This tray carries a drone's cameras, 0.2 kg in all, and tilts from 30° up to straight down. Datum: the middle of the tilt axis; x along it, y rearward, z up.

- Left: a servo of 40.4 x 20 mm turns with the tray, output outward on the axis and 10.1 mm from one end. Its ears, with M3 holes on 49.5 x 10 mm, end at x = -69.5. Rails lie above and behind.
- Right: a pivot pin, with a 5 mm pilot and a 10 mm flange seated at x = 71.
- The main camera's 1/4-20 screw is at (-20, 0). A saddle beneath the camera has 3 mm pegs 11 mm before and behind the screw.
- A small camera takes M2 screws at x = 23 and 39, y = -2. A box covers x = 46.5 to 61.5, y = -4 to 22.
- A front panel's blocks bolt underneath with M3 at x = ±55, y = -15.
- Landings reach 3 g.
- 20 a year.

Two pivots facing each other across a flat floor suggest a bent channel. I cut it by laser from 1.5 mm 5052-H32 and bend up two cheeks, 142 mm apart outside. The pivot pin's hole is cut at 4.7 mm and reamed to 5 mm, since the pilot measures 4.98 mm and a laser can't hold so close a fit. The model shows the hole reamed, so the laser's flat pattern must be given the 4.7 mm.

At 3 g the cameras press with 6 N. Taken at mid-span, that is 6 x 139/4 = 209 N mm. Across the main camera's holes 31 mm of floor remains, or 11.6 mm³, so the stress is 18 MPa.

The floor lies 16.5 mm below the axis, which leaves flat sheet between the servo's window and the bend. It runs from y = -20 to 25, to hold the box.

The servo's long end points forward, away from the rails, so the left cheek has a nose reaching y = -40 to carry the far ear. Four 4.2 mm holes in that cheek take clinch nuts, since 1.5 mm is thin for M3 threads. Their centres lie only 4.2 mm from the edge of the servo's window, where such nuts ask for 4.8 mm. Even a window with no play round the servo would leave just 4.55 mm. So a steel block, fitted snugly to the 41.1 x 20.7 mm window, fills it while they are pressed in and keeps the edge from bulging toward the servo. The block is 1.5 mm thick like the sheet, so that the press bears on the nuts and not on it.

The front peg has a round hole and the rear one a slot, 4.2 x 3.2 mm. The camera can't turn, yet small errors in peg spacing don't matter.

CAD program (CadQuery, mm):

```python
"""Cradle. The tilt axis is x; the camera looks toward -y."""

import cadquery as cq

M3_CLEAR = 3.4
M3_CLOSE = 3.2
M2_CLEAR = 2.4
SERVO_L = 40.4
SERVO_W = 20
SERVO_AXIS = 10.1
EAR_PITCH = (49.5, 10)
SERVO_MID = SERVO_AXIS - SERVO_L / 2
EAR_HOLES = [(SERVO_MID + sx * EAR_PITCH[0] / 2, sy * EAR_PITCH[1] / 2) for sx in (-1, 1) for sy in (-1, 1)]
SERVO_WINDOW = (SERVO_L + 0.7, SERVO_W + 0.7)
CRADLE_W, CRADLE_T, CRADLE_BEND, CRADLE_FLOOR = 142, 1.5, 1.5, -16.5
CRADLE_FRONT, CRADLE_BACK, CHEEK_LEFT, CHEEK_RIGHT = -20, 25, 14.5, 10
CHEEK_NOSE = [(-32, 14.5), (-40, 8)]  # round the servo's far ear, which points forward and so swings away from the rails
TRUNNION_PILOT_D = 5  # as reamed; the laser cuts 4.7
BLOCK = 10
BLOCK_SCREW_X = 55
BLOCK_Y = CRADLE_FRONT + BLOCK / 2
CLINCH_D = 4.2  # a steel block fills the servo's window while the nuts are pressed in
CASE_X = -20
TRIPOD_CLEAR = 6.6
SADDLE_PEG_Y = 11
SADDLE_SLOT = (4.2, M3_CLOSE)  # the rear peg's, along the line of the pegs: it takes up the scatter of their distance
PILOT_AT = (31, -2)
PILOT_SCREW = 8


def channel(left, right, floor, height, thick, bend):
    """The section of a U bent from sheet: inside faces at left, right and floor, legs reaching to height."""
    outer = bend + thick
    return (
        cq.Workplane("XZ", origin=(0, CRADLE_FRONT, 0))
        .moveTo(left - thick, height)
        .lineTo(left - thick, floor + bend)
        .tangentArcPoint((outer, -outer))
        .lineTo(right - bend, floor - thick)
        .tangentArcPoint((outer, outer))
        .lineTo(right + thick, height)
        .lineTo(right, height)
        .lineTo(right, floor + bend)
        .tangentArcPoint((-bend, -bend))
        .lineTo(left + bend, floor)
        .tangentArcPoint((-bend, bend))
        .lineTo(left, height)
        .close()
    )


FRONT_PEG, REAR_PEG = [(CASE_X, s * SADDLE_PEG_Y) for s in (-1, 1)]
PILOT_SCREWS = [(PILOT_AT[0] + s * PILOT_SCREW, PILOT_AT[1]) for s in (-1, 1)]
BLOCK_SCREWS = [(s * BLOCK_SCREW_X, BLOCK_Y) for s in (-1, 1)]
CHEEK_R = 5


def cheek_nose():
    """The left cheek ahead of the floor's end, as (y, z) corners."""
    low = CRADLE_FLOOR + CRADLE_BEND + 1.5
    return [(CRADLE_FRONT + CHEEK_R, CHEEK_LEFT), *CHEEK_NOSE, (CHEEK_NOSE[1][0], -CHEEK_NOSE[1][1]), (CHEEK_NOSE[0][0], low), (CRADLE_FRONT + CHEEK_R, low)]


inside = CRADLE_W / 2 - CRADLE_T
section = channel(-inside, inside, CRADLE_FLOOR, CHEEK_LEFT, CRADLE_T, CRADLE_BEND)
cradle = (
    section.extrude(CRADLE_FRONT - CRADLE_BACK)
    .cut(cq.Workplane(origin=(inside, 0, CHEEK_RIGHT)).box(10, CRADLE_W, CHEEK_LEFT, centered=(True, True, False)))
    .edges("|X")
    .filter(lambda e: e.Center().z > 0)
    .fillet(CHEEK_R)
)

left_cheek = cq.Workplane("YZ", origin=(-inside, 0, 0))
nose = left_cheek.polyline(cheek_nose()).close().extrude(-CRADLE_T).edges("|X and (not >Y)").fillet(CHEEK_R)
window = left_cheek.center(SERVO_MID, 0).rect(*SERVO_WINDOW).extrude(-CRADLE_T).edges("|X").fillet(0.5)
ears = left_cheek.pushPoints(EAR_HOLES).circle(CLINCH_D / 2).extrude(-CRADLE_T)
trunnion = cq.Workplane("YZ", origin=(inside, 0, 0)).circle(TRUNNION_PILOT_D / 2).extrude(CRADLE_T)
cradle = cradle.union(nose).cut(window).cut(ears).cut(trunnion)

floor = cq.Workplane("XY", origin=(0, 0, CRADLE_FLOOR))
for spots, d in (([(CASE_X, 0)], TRIPOD_CLEAR), ([FRONT_PEG], M3_CLOSE), (PILOT_SCREWS, M2_CLEAR), (BLOCK_SCREWS, M3_CLEAR)):
    cradle = cradle.cut(floor.pushPoints(spots).circle(d / 2).extrude(-CRADLE_T))
cradle = cradle.cut(floor.pushPoints([REAR_PEG]).slot2D(*SADDLE_SLOT, angle=90).extrude(-CRADLE_T))

result = cradle
```
